- Left side of a bench machine's base; ties floor, cross members and one bridge column together.
- Datum: y from the machine's front edge, z from the bench. Outer face 450 mm left of centre.
- Floor top at z 19; deck top at z 130, its 1.2 mm panel resting on the inner edge. Front panel ends at y 66, rear panel starts at y 588.5.
- Three cross members butt against the inner face, 420 mm from centre: two M5 screws each at z 106, y 135, 320, 495, each ± 14.
- Column outside: M6 at y 468 and 540, z 42 and 92; 5 mm dowels at (488, 42) and (528, 92). It brings about 300 N down and 25 N m sideways.
- Cable passage of 28 mm at y 512, z 67.
- M4 at z 42 and 92 for a side cheek at y 80 and, 444.5 mm from centre, for the rear panel. From below, 435 mm from centre: M5 at y 100, 330, 455, 555; M4 at y 250, 410.
- 120 needed yearly.

The section is constant from front to rear, so I extrude it in 6063 and saw it to 522.5 mm. It is a hollow box, 30 x 111 mm, with a 4 mm inner and a 3 mm outer wall.

Two ribs inside the outer wall, at z 42 and 92, make it 11 mm thick there. They take the column's M6 threads and dowels, the cheek's screws and, in the end face, those of the rear panel. Across their 50 mm spacing, 25 N m pulls 500 N, or 250 N a screw. The 28 mm cable hole passes between them with 5 mm to spare on each side.

The cross members' screws enter through 10 mm holes in the outer wall and bear on the inner one, so tightening does not squeeze the box. The bottom is 8 mm thick for the threads from below. A step of 1.2 mm along the top inner edge lets the deck lie flush. The top also has a T-slot with a 7 mm mouth.

The model, in build123d:

```python
"""Side rail left."""

from build123d import *

SIDES = (-1, 1)  # left and right
DOWN = (0, 0, -1)
RIGHT = (1, 0, 0)
REAR = (0, 1, 0)
CUT = Mode.SUBTRACT
PITCH = {3: 0.5, 4: 0.7, 5: 0.8, 6: 1, 8: 1, 9.73: 0.907}  # M8 is the fine thread; 9.73 is G1/8
CLEAR = {3: 3.4, 4: 4.5, 5: 5.5, 6: 6.6}
DOWEL_PRESS = -0.02
FRAME_DOWEL = (5, 12, 6.5)  # diameter, length and how deep it is pressed in
HALF_W = 450
FOOT_H, FLOOR_T = 15, 4
FRAME_Z = FOOT_H + FLOOR_T
DECK_Z = 130
DECK_T = 1.2
LEDGE_Z = DECK_Z - DECK_T
SEAM_Y = 66
REAR_Y = 588.5
SIDE_W, LEDGE_W = 30, 3.5
INNER_X = HALF_W - SIDE_W
SIDE_RIBS_Z = (42, 92)
CROSS_Y = (135, 320, 495)
CROSS_ENDS = [(-14, 106), (14, 106)]
FEET = [(s * 435, y) for s in SIDES for y in (100, 330, 455, 555)]
FLOOR_SIDE_SCREWS = [(s * 435, y) for s in SIDES for y in (250, 410)]
CHEEK_SCREW_Y = 80
REAR_SCREW_X = 444.5
COLUMN_BOLTS = [(y, z) for y in (468, 540) for z in SIDE_RIBS_Z]
COLUMN_DOWELS = list(zip((488, 528), SIDE_RIBS_Z))  # they stand the column plumb
CABLE_PORT = (512, 67, 28)  # y, z, diameter
DECK_PLAY = 0.3


def seat(at, way):
    """A place whose z axis points the given way."""
    return Location(Plane(origin=at, z_dir=way))


def section(plane, outline, *voids):
    """A profile's section, as a sketch on that plane."""
    with BuildSketch(plane) as sketch:
        Polygon(*outline, align=None)
        for void in voids:
            Polygon(*void, align=None, mode=CUT)
    return sketch.sketch


def turned(profile):
    """A solid of revolution about z from (diameter, z) corners."""
    with BuildPart() as part:
        revolve(section(Plane.XZ, [(d / 2, z) for d, z in profile]), Axis.Z)
    return part.part


def bored(points, face, steps):
    """Stepped holes under the points, on a face that looks the given way; steps: (diameter, depth) corners."""
    tool = turned([(0, 0), *[(d, -z) for d, z in steps], *([(0, -steps[-1][1])] if steps[-1][0] else [])])
    with Locations(*[seat(p, face) for p in points]):
        add(tool, mode=CUT)


def drilled(points, face, d, depth):
    bored(points, face, [(d, 0), (d, depth)])


def tapped(points, face, size, depth):
    """Blind thread over a core hole that goes three pitches deeper and ends in the drill's point."""
    core, end = round(size - PITCH[size], 1), depth + 3 * PITCH[size]
    bored(points, face, [(size, 0), (size, depth), (core, depth), (core, end), (0, end + 0.18 * core)])


def reamed(points, face, d, depth, blind=False):
    end = [(d - 0.2, depth), (d - 0.2, depth + 1), (0, depth + 1 + 0.18 * d)] if blind else []
    bored(points, face, [(d + 2 * 0.3, 0), (d, 0.3), (d, depth), *end])


def front_at(y):
    return Plane.XZ.offset(-y)


side = -1

x0, x1, slot = INNER_X, HALF_W, 436
outline = [(x0, FRAME_Z), (x1, FRAME_Z), (x1, DECK_Z), (slot + 3.5, DECK_Z), (slot + 3.5, DECK_Z - 2.5), (slot + 6, DECK_Z - 2.5), (slot + 6, DECK_Z - 8), (slot - 6, DECK_Z - 8),
           (slot - 6, DECK_Z - 2.5), (slot - 3.5, DECK_Z - 2.5), (slot - 3.5, DECK_Z), (x0 + LEDGE_W + DECK_PLAY, DECK_Z), (x0 + LEDGE_W + DECK_PLAY, LEDGE_Z), (x0, LEDGE_Z)]
ribs = [p for z in SIDE_RIBS_Z for p in ((x1 - 3, z - 6), (x1 - 11, z - 6), (x1 - 11, z + 6), (x1 - 3, z + 6))]
void = [(x0 + 4, FRAME_Z + 8), (x1 - 3, FRAME_Z + 8), *ribs, (x1 - 3, DECK_Z - 12), (x0 + 4, DECK_Z - 12)]
with BuildPart() as rail:
    extrude(section(front_at(SEAM_Y), outline, void), amount=REAR_Y - SEAM_Y, dir=REAR)
    bored([(x1, y + dy, z) for y in CROSS_Y for dy, z in CROSS_ENDS], RIGHT, [(10, 0), (10, 4), (CLEAR[5], 4), (CLEAR[5], SIDE_W)])
    drilled([(x1, y, z) for y, z in COLUMN_BOLTS], RIGHT, 6, 11)
    reamed([(x1, y, z) for y, z in COLUMN_DOWELS], RIGHT, FRAME_DOWEL[0] + DOWEL_PRESS, 11)
    drilled([(x1, CHEEK_SCREW_Y, z) for z in SIDE_RIBS_Z], RIGHT, 4, 11)
    drilled([(x1, *CABLE_PORT[:2])], RIGHT, CABLE_PORT[2], SIDE_W)
    drilled([(x, y, FRAME_Z) for x, y in FEET if x > 0], DOWN, 5, 8)
    drilled([(x, y, FRAME_Z) for x, y in FLOOR_SIDE_SCREWS if x > 0], DOWN, 4, 8)
    tapped([(REAR_SCREW_X, REAR_Y, z) for z in SIDE_RIBS_Z], REAR, 4, 10)
    if side < 0:
        mirror(about=Plane.YZ, mode=Mode.REPLACE)

result = rail.part
```
